- Idle wheel of a rubber track on a pool robot; it also drives the brush. Heights in mm outward from the chassis side, along the axle.
- Track: inner face at radius 82, 42 inner teeth per turn, tips at radius 78, 7.1 wide at the root and 5.8 at the tip, from height 19 to 53.5.
- Runs on a fixed HDPE bushing: 34.55 across at the foot, tapering 0.6° per side, from height 2 to 44.8.
- Held endways between the bushing's flange, 43 across and up to height 2, and a fixed disc, 42 across, from height 45.
- Brush idler: 17 teeth, module 1.5, 20°, axis 42.75 away, height 1.3 to 14.8. The brush gear also has 17 teeth and must turn 2.35 times as fast as the wheel.
- Wheel cover seats at height 53.8. Three clips, 10 wide at radius 38, hook under a face at height 36.5.
- Side panel: inner face at height 54, with an opening of radius 81.2 round the axle.
- A screwdriver must reach chassis screws at radius 58.
- Loads: 9 N m to a jammed brush, 110 N track pull; 22 rpm, sandy water, no grease.
- 60,000 a year.

Gear, track sprocket and bearing in one piece, in water without grease, point to acetal: it slides well, hardly swells and moulds accurately. At 60,000 a year it is injection moulded complete.

The ratio of 2.35 with a 17-tooth brush gear gives 40 teeth here. They are 14.5 mm wide. A jam loads them with 9 N m / 30 mm = 300 N, about 300 / (13.3 x 1.5 x 0.39) = 39 MPa, which acetal bears for a short time.

The rim is about 3 mm thick, with 42 gaps for the track's teeth. A flange on the inner edge, up to height 18.5, guides the track; the cover guides it on the other side.

A 3.5 mm web from 36.5 to 40 joins rim and drum, and the cover's clips hook under it. Six round windows at radius 53, 19 mm across, let the screwdriver through. The bore leaves 0.4 mm over the bushing, room for water and fine grit.

The model, in CadQuery:

```python
"""Front wheel."""

import math
import cadquery as cq


def tan(degrees):
    return math.tan(math.radians(degrees))


def polar(r, degrees, centre=(0, 0)):
    return centre[0] + r * math.cos(math.radians(degrees)), centre[1] + r * math.sin(math.radians(degrees))


DRAFT = 0.6
Z = cq.Vector(0, 0, 1)
TRACK_IN = 82
WHEEL_TEETH = 42
STUB_D = 30
STUB_L = 45
BUSH_T = 2.2
RIM_R, RIM_T, RIM_Z, WEB_Z = 77.5, 3.2, (16, 53.8), (36.5, 40)
COG_Z = (18.5, 52)  # from the flange that guides the track to 2 short of the side panel
HOOK_R = 38
HOOK_AT = 79
HOOK_W = 10
WHEEL_GATE, WHEEL_GATE_D = polar(HOOK_R, HOOK_AT + 60), 4  # a post on the web that takes the gate, under the cover
BRUSH_M = 1.5
SUN_TEETH = 40
DRUM_D, DRUM_Z = 64.4, 16
BACKLASH = 0.15  # off each tooth
GEAR_Z = (1.3, 14.8)


def pin(at, way, d, length, draft=DRAFT):
    """A round hole or peg, d across where it starts, that narrows on its way."""
    return cq.Solid.makeCone(d / 2, d / 2 - length * tan(draft), length, cq.Vector(*at), way)


def boss(top, way, d, length):
    """A boss, d across at its top, that widens on its way to the wall."""
    return pin(top, way, d, length, -DRAFT)


def ringed(points, count, z=0.0):
    """The points (radius, angle) of one tooth or arm, repeated all round."""
    return cq.Wire.makePolygon(
        [cq.Vector(*polar(r, a + 360 * k / count), z) for k in range(count) for r, a in points], close=True
    )


def gear(module, teeth, z0, z1, full, backlash=BACKLASH, tip=1.0, root=1.25):
    """Involute teeth, the first along x, that are drafted from z0 toward z1 and have their full size at the height full."""
    pitch = module * teeth / 2
    base = pitch * math.cos(math.radians(20))

    def involute(r):
        return math.sqrt(max(r / base, 1) ** 2 - 1) - math.acos(min(base / r, 1))

    def rim(z):
        more = (abs(full - z0) - abs(z - z0)) * tan(DRAFT)
        half = (module * math.pi / 2 - backlash) / 2 / pitch + involute(pitch) + more / base
        low, high = pitch - module * root + more, pitch + module * tip + more
        flank = [(r, math.degrees(half - involute(r))) for r in (low + (high - low) * k / 4 for k in range(5))]
        edges = []
        for k in range(teeth):
            up, down, ahead = [
                [cq.Vector(*polar(r, 360 * n / teeth + way * a), z) for r, a in flank]
                for n, way in ((k, -1), (k, 1), (k + 1, -1))
            ]
            edges += [
                cq.Edge.makeSpline(up),
                cq.Edge.makeLine(up[-1], down[-1]),
                cq.Edge.makeSpline(down[::-1]),
                cq.Edge.makeLine(down[0], ahead[0]),
            ]
        return cq.Wire.assembleEdges(edges)

    return cq.Solid.makeLoft([rim(z0), rim(z1)], True)


def bush_bore(z):
    return STUB_D + 0.15 - 2 * z * tan(DRAFT)


def spokes(r0, r1, low):
    return (
        cq.Workplane("XY", origin=(0, 0, low))
        .polarArray((r0 + r1) / 2, HOOK_AT + 30, 360, 6)
        .rect(r1 - r0, 2 + 2 * (WEB_Z[1] - low) * tan(DRAFT))
        .extrude(WEB_Z[1] + 4 - low, taper=DRAFT)
    )


def add_hub(wheel, web):
    """The hub, drafted both ways from the web that carries it, and its bore with a lead-in."""
    d = bush_bore(web) + 2 * BUSH_T + 7.4
    return (
        wheel.union(pin((0, 0, web), -Z, d, web - BUSH_T))
        .union(pin((0, 0, web), Z, d, STUB_L - 0.2 - web))
        .cut(pin((0, 0, 0), Z, bush_bore(0) + 2 * BUSH_T + 0.4, STUB_L))
        .cut(pin((0, 0, BUSH_T), Z, bush_bore(0) + 2 * BUSH_T + 1.4, 1, 40))
    )


def wheel_body():
    """Toothed rim and web, as both wheels have them."""
    def rim(z):
        less = (z - COG_Z[0]) * tan(DRAFT)
        tooth = ((RIM_R, 4, -1), (TRACK_IN - 0.05, 3, -1), (TRACK_IN - 0.05, 3, 1), (RIM_R, 4, 1))
        return ringed([(r - less, s * math.degrees((w / 2 - less) / r)) for r, w, s in tooth], WHEEL_TEETH, z)

    flange = cq.Workplane("XY", origin=(0, 0, RIM_Z[0])).circle(TRACK_IN).extrude(COG_Z[0] - RIM_Z[0])
    wheel = (
        cq.Workplane(obj=cq.Solid.makeLoft([rim(z) for z in COG_Z], True))
        .union(flange)
        .union(pin((0, 0, COG_Z[1]), Z, 2 * RIM_R - 1.2, RIM_Z[1] - COG_Z[1]))  # seat of the cover
        .cut(boss((0, 0, WEB_Z[0]), -Z, 2 * (RIM_R - RIM_T), 30))
        .cut(boss((0, 0, WEB_Z[1]), Z, 2 * (RIM_R - RIM_T), 30))
        .union(spokes(25.3, RIM_R - 1.8, WEB_Z[1]))
    )

    web = WEB_Z[1] - WEB_Z[0]
    for k in range(6):
        wheel = wheel.cut(boss((*polar(53, HOOK_AT + 60 * k), WEB_Z[0]), Z, 19, web))

    # the cover's clips catch here
    more = 2 * web * tan(DRAFT)
    for k in range(3):
        a = HOOK_AT + 120 * k
        top = cq.Plane((*polar(HOOK_R - 1.9, a), WEB_Z[1]), (*polar(1, a), 0), (0, 0, -1))
        wheel = wheel.cut(cq.Workplane(top).rect(4 + more, HOOK_W + 0.6 + more).extrude(web, taper=DRAFT))

    return wheel.union(boss((*WHEEL_GATE, RIM_Z[1]), -Z, WHEEL_GATE_D, RIM_Z[1] - WEB_Z[1]))


def drum_room():
    """The hollow of the drum that carries the front wheel's gear."""
    return boss((0, 0, DRUM_Z + RIM_T), Z, DRUM_D - 6.4, STUB_L)


def make_front_wheel():
    root = BRUSH_M * (SUN_TEETH / 2 - 1.25)
    teeth = gear(BRUSH_M, SUN_TEETH, DRUM_Z, GEAR_Z[0] + 0.2, full=GEAR_Z[1])
    wheel = (
        wheel_body()
        .union(pin((0, 0, WEB_Z[0]), -Z, DRUM_D, WEB_Z[0] - DRUM_Z))
        .cut(drum_room())
        .union(teeth.cut(boss((0, 0, DRUM_Z), -Z, 2 * root - 5.4, DRUM_Z)))  # gear that drives the brush
        .union(spokes(18.5, DRUM_D / 2 - 1.5, DRUM_Z + RIM_T))
    )
    return add_hub(wheel, DRUM_Z + 1.5)


result = make_front_wheel()
```
